- Job: one of four posts that hold the load deck of a small indoor robot above its electronics plate.
- Datum: the plate's top face. The deck's underside lies 90 mm above it.
- Plate: 8 mm aluminium with a 9 mm hole, countersunk from below for an M6 screw. This hole must also locate the post.
- Deck: 5 mm aluminium, countersunk from above for an M6 screw.
- A thin cover lies 50 to 53 mm above the datum; the post passes a 15 mm hole in it.
- Two of the posts stand in a laser scanner's view, so they should be slim.
- Load: at worst 345 N down on one post, and 30 N sideways at its top.
- The deck comes off for service.
- 2,000 a year.

The post must be slim, locate itself and take a screw at each end. Bright hexagon bar, 12 mm across flats, does this with little machining: its flats take a spanner, and its 13.9 mm corners pass the 15 mm hole.

I choose free-cutting steel because the work is turning and tapping. The body is 90 mm long. A spigot, 8.9 mm across and 2 mm long, drops into the plate's hole and sets the position; the upper end is plain, so the deck lifts straight off.

Both ends have M6 threads 15 mm deep, drilled to 19 mm. Steel threads suit a deck that is removed for service.

Taken as a cantilever, 30 N at 90 mm gives 2,700 N mm. On the threaded hexagon's 171 mm³ that is 16 MPa, so strength doesn't set the size.

The part in CadQuery (millimetres):

```python
"""Deck post."""

import math
import cadquery as cq

DECK_T = 5
DECK_TOP = 288
DECK_Z = DECK_TOP - DECK_T
BUTTON_D = 19
OUTLET_D = 16
UPPER_Z, UPPER_T = 185, 8
UPPER_TOP = UPPER_Z + UPPER_T
POST_FLATS = 12
POST_L = DECK_Z - UPPER_TOP
PILOT_D, PILOT_L, PILOT_PLAY = 9, 2, 0.1  # the spigot that locates the post in the plate's hole
END_THREAD, END_DRILL = 15, 19  # M6 in both ends of the post
LEAD_IN = 0.5
PITCH = {3: 0.5, 4: 0.7, 5: 0.8, 6: 1, 8: 1.25, OUTLET_D: 1.5, BUTTON_D: 1}


def tan(degrees):
    return math.tan(math.radians(degrees))


def turned(*outline):
    """A half section (radius, z), revolved about z."""
    return cq.Workplane("XZ").polyline(outline).close().revolve(360, (0, 0), (0, 1))


def blind_thread(thread, length, drilled):
    """A tapped hole down from z = 0, and the core hole beyond it with the drill's point."""
    core = (thread - PITCH[thread]) / 2
    return turned((0, 0), (thread / 2, 0), (thread / 2, -length), (core, -length), (core, -drilled), (0, -drilled - core * tan(31)))


hole = blind_thread(6, END_THREAD, END_DRILL)
pilot = (
    cq.Workplane("XY")
    .circle((PILOT_D - PILOT_PLAY) / 2)
    .extrude(-PILOT_L)
    .faces("<Z")
    .edges()
    .chamfer(LEAD_IN)
)
bar = (
    cq.Workplane("XY")
    .polygon(6, POST_FLATS / math.cos(math.radians(30)))
    .extrude(POST_L)
    .union(pilot)
    .cut(hole.translate((0, 0, POST_L)))
    .cut(hole.rotate((0, 0, 0), (1, 0, 0), 180).translate((0, 0, -PILOT_L)))
)

result = bar
```
